Behind a clear lens in the corner of a robot's shell sits a row of blue LEDs. Seen directly they are bright dots; this part must turn them into an even glow, and it also carries their board.

- Lens: 3 mm thick, curved with the shell's corner and top edge. The part lies against its inner face and is bonded there.
- Positions on the flank, from the wheel axle forwards and from the ground up: the lens covers the corner from 343 mm on, above 120 mm; over 166.5 mm height it runs back to 273 mm. A slanting edge from 343 / 149 mm to 326 / 166.5 mm joins the two. It reaches 14 mm inwards.
- Board: V-shaped, its front 16 mm behind the flank's outer face, apex at 332 / 170 mm. One leg runs level towards the axle, the other falls forwards at 53 degrees.
- One 2.2 x 6.5 tapping screw in each leg, 34 mm from the apex; the board is 1.6 mm thick.
- The board gets warm. 400 a year.

A diffuser has to scatter light without swallowing it. PA12 does so at 1 mm, and it stands the board's warmth and the bite of tapping screws.

The shape is a skin that follows the lens's inner face round a double-curved corner. Sintering builds it without a tool, which suits 400 a year; a mould for each hand would hardly pay.

The skin's inner face lies 4 mm under the shell's surface, so there are 12 mm between it and the board. Over that distance the LEDs' cones spread before they meet the nylon. The skin has the lens's own outline and reaches 14 mm inwards from the flank, as the lens does; that still leaves 2 mm to the board. A skin that stopped 2.5 to 3 mm short along the edges towards the wheel and 18 mm short at the rear end would leave the clear lens bare there, and the LEDs would show as dots from aslant.

Two 5.5 mm bosses run from the skin back to the board. Their 1.8 mm holes are 6.5 mm deep, while the screws reach 4.9 mm past the board. The bosses start inside the skin's thickness, so that the two fuse into one piece.

The model, in CadQuery:

```python
"""Left light guide, where it sits in the robot: x runs from the robot's middle to its left, y from the wheel axle to the rear (forwards is -y), z up from the ground."""

import math
import cadquery as cq

WIDTH = 588
DECK_Z = 182
CLEARANCE = 20
END = 473  # end wall at the skirt
FACET_X, FACET_ANGLE = 146, 20  # the end wall turns here into its first facet
CORNER = 663.5  # x + y on the 45 degree facet
BLENDS = (60, 60, 50)  # radii between end wall, facets and side
SHOULDER_Z = 150
TOP_R = 6
WALL = 3
DRAFT, CREASE_R = 1, 4.5  # lean of the formed walls and radius on the shoulder's creases
LIGHT_GUIDE = [(410, 120), (343, 120, 3), (343, 149), (326, 166.5), (273, 166.5, 8), (273, 195), (410, 195)]  # the clear lens's own outline, so that none of it stays bare
LINER_DEPTH, LINER_T = 14, 1  # as deep as the lens, and thin enough to pass the light
LAMP_APEX, LAMP_BEND, LAMP_SEAT = (332, 170), 53, 16  # one leg of the lamp board lies level, the other falls by this angle
LAMP_BOSS = 34
LEAN = math.tan(math.radians(DRAFT))
SIDE = cq.Plane((WIDTH / 2 + CLEARANCE * LEAN, 0, 0), (0, 1, 0), (1, 0, LEAN))
LAMP = cq.Plane(SIDE.location * cq.Location((-LAMP_APEX[0], LAMP_APEX[1], -LAMP_SEAT), (0, 0, LAMP_BEND / 2)))


def outline(workplane, corners):
    """A polygon; a third number rounds that corner."""
    points, ends = [cq.Vector(*c[:2]) for c in corners], []
    for before, here, after, corner in zip(points[-1:] + points[:-1], points, points[1:] + points[:1], corners):
        u, v, radius = (before - here).normalized(), (after - here).normalized(), sum(corner[2:])
        leg = radius / math.tan(u.getAngle(v) / 2)
        ends.append((here + u * leg, here + v * leg, radius))
    sketch = workplane.moveTo(ends[-1][1].x, ends[-1][1].y)
    for start, end, radius in ends:
        sketch = sketch.lineTo(start.x, start.y)
        if radius:
            sketch = sketch.tangentArcPoint(end.toTuple(), relative=False)
    return sketch.close()


def flipped(corners):
    return [(-c[0], *c[1:]) for c in reversed(corners)]


def both_sides(half):
    return half + flipped(half)


def plan_corners(inset, side):
    """The front left corners of the body's plan, so far inside the skirt, for a side wall at that x."""
    end, diagonal = END - inset, CORNER - inset * math.sqrt(2)
    first = FACET_X - inset * math.tan(math.radians(FACET_ANGLE / 2))
    second = first + (diagonal - first - end) / (1 - math.tan(math.radians(FACET_ANGLE)))
    return [(first, -end, BLENDS[0] - inset), (second, second - diagonal, BLENDS[1] - inset), (side, side - diagonal, BLENDS[2] - inset)]


def plan(z, inset, side, back):
    workplane = cq.Workplane("XY", origin=(0, 0, z))
    return outline(workplane, both_sides(plan_corners(inset, side) + [(side, back)]))


def skin(inset, low=CLEARANCE, back=30):
    """The front half of the body as one solid, so far under its outer face."""
    spread = inset - (CLEARANCE - low) * LEAN
    below = SHOULDER_Z - 10
    shoulder = (
        plan(below, inset * math.sqrt(2) + (SHOULDER_Z - CLEARANCE) * LEAN - 10, WIDTH / 2 + 90, back + 70)
        .extrude(48, taper=45)
        .faces("<Z").wires().toPending()
        .extrude(-below)
    )
    body = (
        plan(low, spread, WIDTH / 2 - spread, back)
        .extrude(DECK_Z - inset - low, taper=DRAFT)
        .edges(">Z").edges("not >Y")
        .fillet(TOP_R - inset)
        .intersect(shoulder)
    )
    slope = [face for face in body.faces().vals() if 0.6 < face.normalAt().z < 0.8 and face.Center().y < -END / 2]
    creases = [
        edge for edge in body.edges().vals()
        if sum(any(edge.isSame(other) for other in face.Edges()) for face in slope) == 1
    ]
    return body.newObject(creases).fillet(CREASE_R - inset)


def on_lamp_leg(along):
    """A point on the right leg of the lamp board."""
    angle = math.radians(-LAMP_BEND / 2)
    return along * math.cos(angle), along * math.sin(angle)


LAMP_SCREWS = both_sides([on_lamp_leg(LAMP_BOSS)])


def make_left_light_guide():
    """It lines the lens and spreads the light, and has two bosses for the lamp board."""
    room = outline(cq.Workplane(SIDE).workplane(offset=-LINER_DEPTH), flipped(LIGHT_GUIDE)).extrude(2 * LINER_DEPTH)
    bosses = (
        cq.Workplane(LAMP)
        .pushPoints(LAMP_SCREWS)
        .circle(5.5 / 2)
        .extrude(LAMP_SEAT)
        .intersect(skin(WALL + LINER_T / 2))
    )
    screw_holes = (
        cq.Workplane(LAMP)
        .workplane(offset=6.5)
        .pushPoints(LAMP_SCREWS)
        .circle(1.8 / 2)
        .extrude(-7)
    )
    return (
        skin(WALL, CLEARANCE - 5, 40)
        .intersect(room)
        .cut(skin(WALL + LINER_T))
        .union(bosses)
        .cut(screw_holes)
    )


result = make_left_light_guide()
```
